The two long sides of a rover's sensor box, a frame of aluminium profile 640 mm long and 204 mm high, need weather panels that let radio through, 20 a year, from −5 to 40 °C. From the middle of a side, x rearward and y up, M6 nuts sit in the frame at x 0 and ±300, y ±82, and at (−258, 0) and (300, 32). Each panel carries a vent hood with an 80 mm filter at (−41, 1) and M4 screws 82 × 96 mm apart, a cable entry at (−182, 18) that needs an opening of 16 × 102 mm and M5 screws 128 mm apart, and a 6.35 mm aerial socket at (−120, 48); the end panels close against its short edges through soft seals.

Metal would shut the radio in, so I take 4 mm opal acrylic, which the laser cuts complete, with no mould. With straight cuts and no countersinks, the same piece fits either side.

Acrylic grows more than aluminium, by about 47 millionths per degree. Fitted at 20 °C, the screws 600 mm apart shift by 0.35 mm each at −5 °C. The M6 holes are therefore 7.5 mm, with 0.75 mm of play all round. The panel is 638 mm long, which leaves 1 mm at each end for growth and the seal, and 203.5 mm high, so it ends 0.5 mm above the frame's lower edge.

The vent is five slots, 7 mm wide, whose middle lines end on a 72 mm circle. Their rounded ends reach out to 74 mm, still under the 80 mm filter. The bars between them back the filter, which one large hole would not. The cable opening has 3 mm corner radii, as sharp corners start cracks in acrylic.

The part in build123d (millimetres):

```python
"""Side panel."""

import math
from build123d import *

BASE_L = 632
BASE_Z1 = 324
PROFILE = 40
FRAME_L = 640
FRAME_Z1 = 528
PANEL_T = 4
FRAME_Y0 = -BASE_L / 2 + PANEL_T
BOX_Y, BOX_Z = FRAME_Y0 + FRAME_L / 2, (BASE_Z1 + FRAME_Z1) / 2
RAIL_DY = (FRAME_L - PROFILE) / 2
RAIL_Z = (BASE_Z1 + PROFILE / 2, FRAME_Z1 - PROFILE / 2)
CROSS_Y = (BOX_Y - RAIL_DY, BOX_Y + RAIL_DY)
POST_Y, POST_SCREW_Z = (-250, CROSS_Y[1]), (BOX_Z, 458)
PANEL_H, PANEL_GAP = FRAME_Z1 - BASE_Z1, 0.5  # the panel ends so much above the frame's lower edge
RAIL_SCREWS, UPRIGHT_SCREWS = [(y, z) for z in RAIL_Z for y in (CROSS_Y[0], BOX_Y, CROSS_Y[1])], list(zip(POST_Y, POST_SCREW_Z))
PANEL_GROWTH = 1  # at each end of a side panel: acrylic grows more than the frame
PANEL_CLEAR = {4: 5, 5: 6, 6: 7.5, 8: 9.5}  # wide, so that the plastic can grow
SIDE_HOOD, SIDE_HOOD_AT = ((108, 122), (41, 48), ((-53, 53), (-44, 44)), (34, 17), -41, 40), (-33, 427)
VENT_D = 72
VENT_SLOT = 7
VENT_PITCH = 12
ENTRY_AT = (-174, 444)
ENTRY_SCREW = 64
ENTRY_WINDOW = (16, 102)
AERIAL_AT = (-112, 474)
AERIAL_HOLE = 6.5


def shifted(points, by):
    return [(x + by[0], y + by[1]) for x, y in points]


def circles(points, d):
    """Round openings in the open sketch."""
    with Locations(*points):
        Circle(d / 2, mode=Mode.SUBTRACT)


def hood_screws(hood):
    return [(sx * hood[1][0], sy * hood[1][1]) for sx in (-1, 1) for sy in (-1, 1)]


def panel_blank(width):
    with Locations((0, PANEL_GAP / 2)):
        Rectangle(width, PANEL_H - PANEL_GAP)


def vent_slots(at):
    for k in range(-2, 3):
        with Locations((at[0], at[1] + k * VENT_PITCH)):
            SlotOverall(round(2 * math.sqrt((VENT_D / 2) ** 2 - (k * VENT_PITCH) ** 2)), VENT_SLOT, mode=Mode.SUBTRACT)


def vent(at, hood):
    """Slots behind a hood, and the holes for its screws."""
    vent_slots(at)
    circles(shifted(hood_screws(hood), at), PANEL_CLEAR[4])


on_side = lambda point: (point[0] - BOX_Y, point[1] - BOX_Z)
with BuildPart() as panel:
    with BuildSketch():
        panel_blank(FRAME_L - 2 * PANEL_GROWTH)
        circles([on_side(at) for at in RAIL_SCREWS + UPRIGHT_SCREWS], PANEL_CLEAR[6])
        vent(on_side(SIDE_HOOD_AT), SIDE_HOOD)
        circles(shifted([(0, -ENTRY_SCREW), (0, ENTRY_SCREW)], on_side(ENTRY_AT)), PANEL_CLEAR[5])
        circles([on_side(AERIAL_AT)], AERIAL_HOLE)
        with Locations(on_side(ENTRY_AT)):
            RectangleRounded(*ENTRY_WINDOW, 3, mode=Mode.SUBTRACT)
    extrude(amount=PANEL_T)

result = panel.part
```
